In a robot's hollow wrist, a gear turns the first housing through a steel sleeve. 400 are needed a year. Positions are in mm along the axis, from the rear face of the sleeve's bearing, forward positive.

- The pinion has 19 teeth of module 1.5, 20° pressure angle, from -25.5 to -8.5, at 72.75 centres. The ratio is 78:19.
- The sleeve is Ø110 outside and Ø96.4 inside, and ends at -1.8. Its end can be tapped.
- The bearing's inner ring sits on that Ø110 and must be clamped by this gear, against the sleeve's shoulder at 8. The ring's face reaches out to Ø117.
- A Ø95 tube turns inside the gear. Another gear's face stands at -29.
- The housing round it is bored Ø122.
- Peak torque is 160 N m, reversing. It runs in grease.
- Teeth can't be ground after hardening.

Peak torque puts 160 ÷ 0.0585 = 2.7 kN on the teeth. That calls for a hard case on a tough core, so the ring is 16MnCr5: turned from tube, hobbed and case-hardened. The 78 teeth are 16 mm wide. They are thinned by 0.045 mm, because hardening moves them and they stay unground.

Ahead of the teeth the ring drops to Ø113, just under the root, so the hob runs out freely. A ground lip 1.5 mm thick reaches 1.8 mm over the sleeve's Ø110 and centres the gear. The lip meets the bearing while the gear's face is still 0.2 mm off the sleeve, so the screws clamp the bearing ring.

Twelve M3 screws on a 103.2 mm circle pass right through. At about 3.8 kN each, friction at the bearing ring holds some 300 N m. Their 3 mm heads leave 1 mm to the next gear. The Ø96.4 bore clears the inner tube by 0.7 mm.

CAD program (CadQuery, mm):

```python
"""R spur ring. z points forward, and the rear face of the sleeve's bearing lies at z = -86."""

import math
import cadquery as cq

CLEAR = {3: 3.4, 4: 4.5, 5: 5.5, 6: 6.6, 8: 9, 10: 11, 12: 13.5, 16: 17.5, 20: 22}  # ISO 273
EDGE = 0.5
MODULE = 1.5
WRIST_BACKLASH = 0.045
WRIST_NOSE = -78
SLIM = (110, 126, 8)
SEAT = SLIM[0] / 2
TEETH = 78
WIDTH = 16  # 360 MPa at the pinion's root at peak torque
Z0 = -111
Z1 = Z0 + WIDTH


def polar(r, degrees):
    return r * math.cos(math.radians(degrees)), r * math.sin(math.radians(degrees))


def involute(pitch_radius, radius):
    """The angle by which a 20 degree flank has drawn back between the pitch circle and this radius."""
    angles = [math.acos(min(1, pitch_radius * math.cos(math.radians(20)) / r)) for r in (radius, pitch_radius)]
    return math.degrees(math.tan(angles[0]) - angles[0] - math.tan(angles[1]) + angles[1])


def spur_gaps(teeth, z0, z1, backlash):
    """The tooth gaps of a spur gear; one tooth points along x."""
    r = MODULE * teeth / 2
    root, tip = r - 1.25 * MODULE, r + 1.15 * MODULE
    half = math.degrees((math.pi * MODULE / 2 + backlash) / (2 * r))
    left, right = [
        [polar(q, side * (half + involute(r, q))) for q in (root, (2 * r + root + tip) / 4, tip)]
        for side in (1, -1)
    ]
    gap = (
        cq.Workplane("XY", origin=(0, 0, z0))
        .moveTo(*left[0])
        .threePointArc(left[1], left[2])
        .lineTo(tip + MODULE, 0)
        .lineTo(*right[2])
        .threePointArc(right[1], right[0])
        .close()
        .extrude(z1 - z0)
        .val()
    )
    return cq.Workplane("XY").polarArray(0, 180 / teeth, 360, teeth).eachpoint(lambda loc: gap.moved(loc))


R_BORE = 48.2
R_BEARING_Z = WRIST_NOSE - SLIM[2]
R_END = R_BEARING_Z - 2
R_TIP = 60
R_LIP = SEAT + 1.5
LIP_EDGE = 0.2
R_RING = [
    (R_BORE, Z0 + EDGE),
    (R_BORE + EDGE, Z0),
    (R_TIP - EDGE, Z0),
    (R_TIP, Z0 + EDGE),
    (R_TIP, Z1 - EDGE),
    (R_TIP - EDGE, Z1),
    (R_LIP, Z1),
    (R_LIP, R_BEARING_Z - LIP_EDGE),
    (R_LIP - LIP_EDGE, R_BEARING_Z),
    (SEAT + LIP_EDGE, R_BEARING_Z),
    (SEAT, R_BEARING_Z - LIP_EDGE),
    (SEAT, R_END),
    (R_BORE + EDGE, R_END),
    (R_BORE, R_END - EDGE),
]

ring = cq.Workplane("XZ").polyline(R_RING).close().revolve(360, (0, 0), (0, 1))

screws = (
    cq.Workplane("XY", origin=(0, 0, Z0))
    .polarArray(103.2 / 2, 15, 360, 12)
    .circle(CLEAR[3] / 2)
    .extrude(R_END - Z0)
)

result = ring.cut(screws).cut(spur_gaps(TEETH, Z0, Z1, WRIST_BACKLASH))
```
